Two dispensing arms in a wafer coater travel on one 520 mm profile rail, 15 mm wide, which needs a straight, flat seat on a ground base plate that has none. Taking x from the middle of the base and y from its front edge, the rail's middle is at x 15, y 60, two 5 mm dowels stand 6 mm out of the base at x ±200, y 16, and three stop buffers with M5 screws go at x −238.5, 94.5 and 261.5, y 36. Two home sensors, each on one M3 screw, go at x −216 and 239, y 80. Brackets for two belt motors at x −255 and 282, and for two idlers at x 81 and 108, stand with their backs at y 114, each pulled with up to 86 N. End posts leave 650 mm of length and pillars 128 mm of depth, the rail's slides run 4 mm above the seat, and 200 beds are needed a year.

The rail takes its straightness from what it is screwed to, so seat and side edge must be true to each other. I put them on one aluminium plate, 640 × 110 × 8 mm, and mill both in one set-up together with the dowel slot. The edge is 5 mm wide and 2 mm high. The rail is pushed against it while its 13 M3 screws are tightened, and the slides still pass 2 mm above it.

Motors, idlers, buffers and home sensors screw into the same plate. Belt pull is thus taken up between motor and idler inside the bed, and the distances that set the travel come from one machining.

One dowel fits a round hole and the other a slot 8 mm long, so an error in their 400 mm spacing can't jam the bed. Six M5 heads are sunk 5 mm, flush with the top. At 8 mm, the M5 threads for the buffers get 8 mm of length. The plate weighs 64 × 11 × 0.8 × 2.7 = 1.5 kg.

The part in build123d (millimetres):

```python
"""Scan bed. Here y starts 100 mm in front of the base's front edge, and z 15 mm below the base's top."""

from build123d import *

UP = (0, 0, 1)
DOWN = (0, 0, -1)
RIGHT = (1, 0, 0)
BACK = (0, 1, 0)
CUT = Mode.SUBTRACT
STANDING = (Align.CENTER, Align.CENTER, Align.MIN)


def grid(xs, ys, zs):
    """Every point that the three coordinates, or lists of coordinates, give."""
    xs, ys, zs = (v if isinstance(v, (tuple, list)) else (v,) for v in (xs, ys, zs))
    return [(x, y, z) for x in xs for y in ys for z in zs]


def pair(half, centre=0):
    return (centre - half, centre + half)


def row(count, pitch, centre=0):
    return [centre + (k - (count - 1) / 2) * pitch for k in range(count)]


def moved(points, x=0, y=0, z=0):
    return [(p[0] + x, p[1] + y, p[2] + z) for p in points]


CLEAR = {2: 2.2, 3: 3.4, 4: 4.5, 5: 5.5, 6: 6.6}
COUNTERBORE = {2: 4, 3: 6.5, 4: 8, 5: 10, 6: 11}
SINK = {3: 3.5, 4: 4.5, 5: 5.5, 6: 6.5}  # its depth
TIGHT = 0.02
FLOOR = 5  # underside of the base
BASE_T = 10
BASE_TOP = FLOOR + BASE_T
BED_X, BED_Y, BED_T, BED_SINK = 320, (104, 214), 8, 5
BED_TOP = BASE_TOP + BED_T
BED_SCREWS = grid(row(3, 290), 116, BED_TOP) + grid((-180, 0, 180), 204, BED_TOP)
BED_DOWELS = grid(pair(200), 116, BASE_TOP)
BED_DOWEL_D = 5
RAIL_W = 15
RAIL_PITCH = 40
RAIL_EDGE_W, RAIL_EDGE_H = 5, 2  # the machined edge that a rail is pushed against
SCAN_RAIL_L, SCAN_RAIL_X, SCAN_Y = 520, 15, 160
NOZZLE_X, EBR_X = -206, 229  # middles of the towers that carry the two arms, parked
NOZZLE_SCAN = (-2, 270)
EBR_SCAN = (-104, 2)
TOWER_W = 46
MOTOR_X, IDLER_X = (-255, 282), (81, 108)
BRACKET_FOOT = 6
MOTOR_FOOT_SCREWS, IDLER_FOOT_SCREWS = grid(pair(17), -16, BRACKET_FOOT), grid(0, (-28, -14), BRACKET_FOOT)
BUFFER_D = 15
BUFFER_Y = 136
BUFFER_X = [x + side * (TOWER_W + BUFFER_D) / 2 for x, side in ((NOZZLE_X + NOZZLE_SCAN[0], -1), (NOZZLE_X + NOZZLE_SCAN[1], 1), (EBR_X + EBR_SCAN[1], 1))]
SCAN_SENSORS = grid((NOZZLE_X - 10, EBR_X + 10), SCAN_Y + 20, BED_TOP)


def facing(point, way):
    """The place at a point whose z axis looks along way."""
    return Plane(origin=point, z_dir=way).location


def block(x, y, z, mode=Mode.ADD):
    with Locations((min(x), min(y), min(z))):
        Box(*(abs(b - a) for a, b in (x, y, z)), align=Align.MIN, mode=mode)


def bosses(d, points, way, length, mode=Mode.ADD):
    with Locations(*[facing(p, way) for p in points]):
        Cylinder(d / 2, length, align=STANDING, mode=mode)


def holes(d, points, way, depth):
    bosses(d, points, way, depth, CUT)


def counterbores(thread, points, way, depth, sink=None):
    holes(CLEAR[thread], points, way, depth)
    holes(COUNTERBORE[thread], points, way, sink or SINK[thread])


def across(axis, at):
    """The sketch plane across an axis, and the axis. Sketch coordinates are y, z across X; x, z across Y; x, y across Z."""
    return {"X": (Plane.YZ.offset(at), RIGHT), "Y": (Plane.XZ.offset(-at), BACK), "Z": (Plane.XY.offset(at), UP)}[axis]


def outline(plane, corners):
    """A sketch through corners (u, v) or (u, v, radius)."""
    with BuildSketch(plane) as sketch:
        Polygon(*[c[:2] for c in corners], align=None)
        for u, v, radius in [c for c in corners if len(c) == 3]:
            fillet(sketch.vertices().sort_by_distance((u, v, 0))[0], radius)
    return sketch.sketch


def prism(axis, corners, span, mode=Mode.ADD):
    plane, way = across(axis, min(span))
    extrude(outline(plane, corners), amount=abs(span[1] - span[0]), dir=way, mode=mode)


def slab(axis, u, v, radius, span, mode=Mode.ADD):
    """A rectangle with round corners, extruded."""
    prism(axis, [(u[0], v[0], radius), (u[1], v[0], radius), (u[1], v[1], radius), (u[0], v[1], radius)], span, mode)


def slots(axis, centres, length, width, span, turn=0, mode=CUT):
    plane, way = across(axis, min(span))
    with BuildSketch(plane) as sketch:
        with Locations(*centres):
            SlotOverall(length, width, rotation=turn)
    extrude(sketch.sketch, amount=abs(span[1] - span[0]), dir=way, mode=mode)


def rail_holes(length):
    return row(int((length - 12) // RAIL_PITCH) + 1, RAIL_PITCH)


with BuildPart() as bed:
    slab("Z", pair(BED_X), BED_Y, 3, (BASE_TOP, BED_TOP))
    block(pair(BED_X), (SCAN_Y - RAIL_W / 2 - RAIL_EDGE_W, SCAN_Y - RAIL_W / 2), (BED_TOP, BED_TOP + RAIL_EDGE_H))
    counterbores(5, BED_SCREWS, DOWN, BED_T, BED_SINK)
    holes(BED_DOWEL_D + TIGHT, BED_DOWELS[:1], UP, BED_T)
    slots("Z", [BED_DOWELS[1][:2]], BED_DOWEL_D + 3, BED_DOWEL_D + TIGHT, (BASE_TOP, BED_TOP))
    holes(3, grid([SCAN_RAIL_X + x for x in rail_holes(SCAN_RAIL_L)], SCAN_Y, BED_TOP) + SCAN_SENSORS, DOWN, BED_T)
    holes(5, grid(BUFFER_X, BUFFER_Y, BED_TOP), DOWN, BED_T)
    for xs, screws in ((MOTOR_X, MOTOR_FOOT_SCREWS), (IDLER_X, IDLER_FOOT_SCREWS)):
        holes(4, [p for x in xs for p in moved(screws, x, BED_Y[1], BED_TOP - BRACKET_FOOT)], DOWN, BED_T)

result = bed.part
```
